This is the body of an outdoor mains light bar, IP66, 30,000 a year. It carries everything and sheds 16 W, staying under 70 °C in air of 35 °C.

Datum: the section's centre. The end caps fit a section 44 x 56 mm with sides bowed to 200 mm radius, and their hard stops are 410 mm apart. Their ST2.9 screws enter at (±17.9, 17) and (±16.3, -24.7).

- Top: glass 406 x 35 x 3 mm, in 1 mm of silicone. Reflectors 27.4 mm wide drop in under it.
- LED board: 27 mm wide, on a 0.5 mm pad whose underside is 5 mm above centre; M3 screws at 0, ±64 and ±160 mm along the bar.
- Below: a supply 28 x 18 mm on a sliding tray 32.4 x 1 mm, its underside at -22.2.
- Underside: M16 gland with a nut of 19 mm across flats, at -188 mm along the bar, M6 vent at 193 mm, and an M4 earth screw above the vent.
- 24 V lead from the supply up to the board: its plug and grommet need an 8 mm hole at 198 mm along the bar, 8 mm off the middle (y = -8).
- Two brackets slide along the outside: hooks 1.5 mm high and 36.6 mm apart, bearing at -21.5.

All these neighbours run lengthwise, and the heat has to reach the outside, so one aluminium extrusion does the work: 6063-T6, black anodised with bare threads and earth seat.

A 1.4 mm shelf takes the board's heat to the side walls. Along its middle a spine 3.5 mm thick gives the M3 screws seven turns. Two small ribs line the board up. Above, a 37 mm rebate leaves 1 mm of silicone beside the glass, and the ledges stand 28 mm apart so that the reflectors pass.

In the lower chamber two lips hold the tray down. Two floor ribs support it and, 19.6 mm apart, also stop the gland's nut from turning. The screw ports are 2.4 mm bores with a slit, so the die needs no thin closed core for them.

The bracket grooves are cut into the outside of an unbroken wall, so no water can pass there. The side walls are 1.7 mm thick at the ribs and 1.2 mm in the shallow grooves.

CAD program (CadQuery, mm):

```python
"""Housing."""

from math import sqrt
import cadquery as cq

LENGTH, WIDTH, HEIGHT = 410, 44, 56
BOW = 200  # radius of the sides
SIDE = 1.7  # wall at the ribs
GROOVES, GROOVE_PITCH, GROOVE_W, GROOVE_DEPTH = 9, 4, 2, 0.5
REBATE_W = 37
LEDGE, THROAT = 1.4, 28  # under the glass; board and reflectors drop in between the ledges
SHELF_Z, SHELF, FLOOR = 5, 1.4, 1.3
SPINE_W, SPINE_T = 7, 3.5  # the shelf is thicker where it is tapped
GUIDE_W, GUIDE_H, GUIDE_PLAY = 1.2, 1.5, 0.25  # two ribs on the shelf line the board up with its screws
RIB_Y, RIB_T = 10.5, 1.4  # two floor ribs carry the tray and keep the gland's nut from turning
TRAY_GROOVE, TRAY_LIP = 1.4, 1.4  # the tray slides in under two lips
PORTS = [(17.9, 17), (16.3, -24.7)]
PORT_D = 2.4
PORT_SLIT = 1.3
PORT_BOSS = 5
RAIL_W, RAIL_Z, RAIL_GROOVE, RAIL_NECK = 39.8, -21.5, 2, 35.8
CHAMBER_W = 33  # between the rail's grooves
GLAND_X = -188
GLAND_HOLE = 16.2
VENT_X = 193
VENT_HOLE = 6.2
EARTH_X, EARTH_D = VENT_X, 4  # tapped into the spine, and driven through the vent's hole
LEAD_AT, LEAD_HOLE = (198, -8), 8  # the 24 V plug passes the shelf here
GLASS_T = 3
SEAL_T = 1
GLASS_SUNK = 0.4
CELL_PITCH = 32
BOARD_W = 27
BOARD_SCREWS = [(k * CELL_PITCH, 0) for k in (-5, -2, 0, 2, 5)]
BOARD_SCREW_D = 3
TOP, BOTTOM = HEIGHT / 2, -HEIGHT / 2
LEDGE_Z = TOP - GLASS_SUNK - GLASS_T - SEAL_T
TRAY_Z = PORTS[1][1] + PORT_BOSS / 2  # top of the floor ribs and the lower screw ports
GROOVE_ZS = [(k - (GROOVES - 1) / 2) * GROOVE_PITCH for k in range(GROOVES)]


def side_y(z, grow=0):
    """Half the bar's width at height z."""
    return WIDTH / 2 - BOW + sqrt((BOW + grow) ** 2 - z**2)


def mirrored(half):
    return [*half, *((-y, z) for y, z in reversed(half))]


def bar_end():
    """Workplane across the bar at its low end, with y and z as its axes."""
    return cq.Workplane("YZ", origin=(-LENGTH / 2, 0, 0))


def barrel(grow):
    """The bow-sided bar, grown all round."""
    z = TOP + grow
    y = side_y(z, grow)
    middle = side_y(0, grow)
    return (
        bar_end()
        .moveTo(y, -z)
        .threePointArc((middle, 0), (y, z))
        .lineTo(-y, z)
        .threePointArc((-middle, 0), (-y, -z))
        .close()
        .extrude(LENGTH)
    )


(upper_y, upper_z), (lower_y, lower_z) = PORTS
step, boss_y, wall, lip_z = RAIL_Z + RAIL_GROOVE + FLOOR, lower_y - PORT_BOSS / 2, CHAMBER_W / 2, TRAY_Z + TRAY_GROOVE


def make_rooms():
    """The rooms above and below the shelf."""
    levels = (
        bar_end()
        .moveTo(0, SHELF_Z)
        .rect(WIDTH, LEDGE_Z - LEDGE - SHELF_Z, centered=(True, False))
        .moveTo(0, step)
        .rect(WIDTH, SHELF_Z - SHELF - step, centered=(True, False))
        .extrude(LENGTH)
    )
    spine = bar_end().moveTo(0, SHELF_Z - SPINE_T / 2).rect(SPINE_W, SPINE_T).extrude(LENGTH)
    bosses = (
        bar_end()
        .pushPoints([(WIDTH / 2, upper_z), (-WIDTH / 2, upper_z)])
        .rect(WIDTH - THROAT, PORT_BOSS)
        .extrude(LENGTH)
        .edges("|X")
        .fillet(1.5)
    )
    chamber = (
        bar_end()
        .polyline(mirrored([
            (boss_y, BOTTOM + FLOOR), (boss_y, TRAY_Z), (wall, TRAY_Z), (wall, lip_z), (wall - TRAY_LIP, lip_z),
            (wall - TRAY_LIP, lip_z + FLOOR), (wall, step),
        ]))
        .close()
        .extrude(LENGTH)
    )
    ribs = (
        bar_end()
        .pushPoints([(RIB_Y, TRAY_Z - HEIGHT / 2), (-RIB_Y, TRAY_Z - HEIGHT / 2)])
        .rect(RIB_T, HEIGHT)
        .extrude(LENGTH)
    )
    return (
        barrel(-SIDE)
        .intersect(levels)
        .cut(spine)
        .cut(bosses)
        .union(chamber)
        .cut(ribs)
        .edges("|X")
        .filter(lambda e: abs(e.Center().z - upper_z) > PORT_BOSS)
        .fillet(0.5)
    )


SHELF_TAPS = [*((at, BOARD_SCREW_D) for at in BOARD_SCREWS), ((EARTH_X, 0), EARTH_D)]
FLOOR_HOLES = [(GLAND_X, GLAND_HOLE), (VENT_X, VENT_HOLE)]

housing = barrel(0).edges("|X").fillet(0.5).cut(make_rooms())

# rebate for the glass, and the throat below it
housing = housing.cut(
    bar_end().moveTo(0, LEDGE_Z).rect(REBATE_W, HEIGHT, centered=(True, False)).extrude(LENGTH)
)
housing = housing.cut(bar_end().moveTo(0, LEDGE_Z).rect(THROAT, 2 * LEDGE + 1).extrude(LENGTH))

for s in (1, -1):
    grooves = (
        bar_end()
        .pushPoints([(s * (side_y(z) - GROOVE_DEPTH + 1), z) for z in GROOVE_ZS])
        .rect(2, GROOVE_W)
        .extrude(LENGTH)
        .edges("|X")
        .fillet(0.4)
    )
    rail = [(WIDTH / 2, BOTTOM), (WIDTH / 2, RAIL_Z + RAIL_GROOVE), (RAIL_NECK / 2, RAIL_Z + RAIL_GROOVE),
            (RAIL_NECK / 2, RAIL_Z), (RAIL_W / 2, RAIL_Z), (RAIL_W / 2, BOTTOM)]
    rail_groove = bar_end().polyline([(s * y, z) for y, z in rail]).close().extrude(LENGTH)
    guide = (
        bar_end()
        .moveTo(s * (BOARD_W / 2 + GUIDE_PLAY + GUIDE_W / 2), SHELF_Z + GUIDE_H - GUIDE_W)
        .slot2D(2 * GUIDE_W, GUIDE_W, 90)
        .extrude(LENGTH)
    )
    ports = bar_end().pushPoints([(s * y, z) for y, z in PORTS]).circle(PORT_D / 2).extrude(LENGTH)
    slits = (
        bar_end()
        .moveTo(s * upper_y, upper_z - PORT_BOSS / 2)
        .rect(PORT_SLIT, PORT_BOSS)
        .moveTo(s * boss_y, lower_z)
        .rect(PORT_BOSS - PORT_D / 2, PORT_SLIT)
        .extrude(LENGTH)
    )
    housing = housing.cut(grooves).cut(rail_groove).union(guide).cut(ports).cut(slits)

for at, d in [*SHELF_TAPS, (LEAD_AT, LEAD_HOLE)]:
    housing = housing.cut(
        cq.Workplane("XY", origin=(*at, SHELF_Z)).circle(d / 2).extrude(-SPINE_T)
    )
for x, d in FLOOR_HOLES:
    housing = housing.cut(
        cq.Workplane("XY", origin=(x, 0, BOTTOM)).circle(d / 2).extrude(FLOOR)
    )

result = housing
```
